A laboratory centrifuge turns its rotor by magnets, through a fixed barrier under the heated chamber. This part carries the outer magnets and the motor. Depths are measured down from the barrier's underside.

- Barrier: 114 mm disc, held up against the chamber by six M5 cap screws on a 100 mm circle
- Magnet carrier: 60 mm across, turns between 1 and 7 mm down; its hub ends at 19 mm
- Bearing on that hub: 6902, 28 mm outside, 9.5 to 16.5 mm down
- The magnets pull the carrier upwards with about 80 N, and none of this may reach the motor
- Motor: face at 21.5 mm, spigot 28 × 2 mm, flange 90 mm across, four M4 screws on an 80 mm circle; 0.4 kg, 0.2 N m
- The drive must come out through a 132 mm opening below
- Temperature up to 80 °C
- 300 a year

The magnets' 80 N acts towards the barrier, so the bearing needs a shoulder above it. The ledge is 1.5 mm wide and carries 80 / (π × (14² − 12.5²)) = 0.64 MPa. Its 25 mm bore touches only the outer ring.

I turn the part from 6061-T6, which needs no tooling at 300 a year. The bearing and the motor's spigot share one 28.02 mm bore, cut in the same chucking as the motor face. Shaft and carrier therefore sit on one axis.

A well 66 mm across and 8 mm deep leaves the carrier 3 mm all round and 1 mm beneath. The rim around it backs the barrier.

The flange is 114 mm across and 5 mm thick. Below it the body steps in to 90 mm, which matches the motor and leaves 0.75 mm beside the 8.5 mm screw heads. The four M4 motor threads are blind and 9.5 mm deep.

The model, in FreeCAD:

```python
"""Motor mount. Heights are measured up from the bench; the barrier's underside, the brief's datum, is at z = 74."""

from math import cos, radians, sin

import FreeCAD as App
import Part
from FreeCAD import Vector

PAD_Z = 77
WELL_R = 33
BARRIER = 3
MOUNT_R = 57
MOUNT_FLOOR = 66
MOTOR_Z = 52.5
MOTOR_R = 45
THRUST_Z, THRUST_W, THRUST_R = 57.5, 7, 28.02 / 2  # H7 for a 6902 bearing
PITCH = {3: 0.5, 4: 0.7, 5: 0.8, 6: 1, 10: 1.5}


def polar(r, angle):
    return r * cos(radians(angle)), r * sin(radians(angle))


def ring_of(r, count, start=0):
    return [polar(r, start + 360 * i / count) for i in range(count)]


MOUNT_SCREWS = ring_of(50, 6, 30)
MOTOR_SCREWS = ring_of(40, 4, 45)
MOUNT_Z = PAD_Z - BARRIER
MOUNT_OUT = [(MOUNT_R, MOUNT_Z), (MOUNT_R, MOUNT_Z - 5), (MOTOR_R, MOUNT_Z - 5), (MOTOR_R, MOTOR_Z)]
MOUNT_IN = [(WELL_R, MOUNT_Z), (WELL_R, MOUNT_FLOOR), (12.5, MOUNT_FLOOR), (12.5, THRUST_Z + THRUST_W), (THRUST_R, THRUST_Z + THRUST_W), (THRUST_R, MOTOR_Z)]


def turned(profile):
    points = [Vector(r, 0, z) for r, z in profile]
    face = Part.Face(Part.makePolygon(points + points[:1]))
    return face.revolve(Vector(0, 0, 0), Vector(0, 0, 1), 360)


def tapped(d, depth):
    """The room of a blind tapped hole, which is drilled two pitches deeper."""
    thread = Part.makeCylinder(d / 2, depth)
    drill = Part.makeCylinder((d - PITCH[d]) / 2, depth + 2 * PITCH[d])
    return thread.fuse(drill).removeSplitter()


part = turned(MOUNT_OUT + MOUNT_IN[::-1])
holes = [Part.makeCylinder(2.75, MOUNT_Z - MOTOR_Z + 2, Vector(x, y, MOTOR_Z - 1)) for x, y in MOUNT_SCREWS]
holes += [tapped(4, 9.5).translated(Vector(x, y, MOTOR_Z)) for x, y in MOTOR_SCREWS]

result = part.cut(holes)
Part.show(result)
```
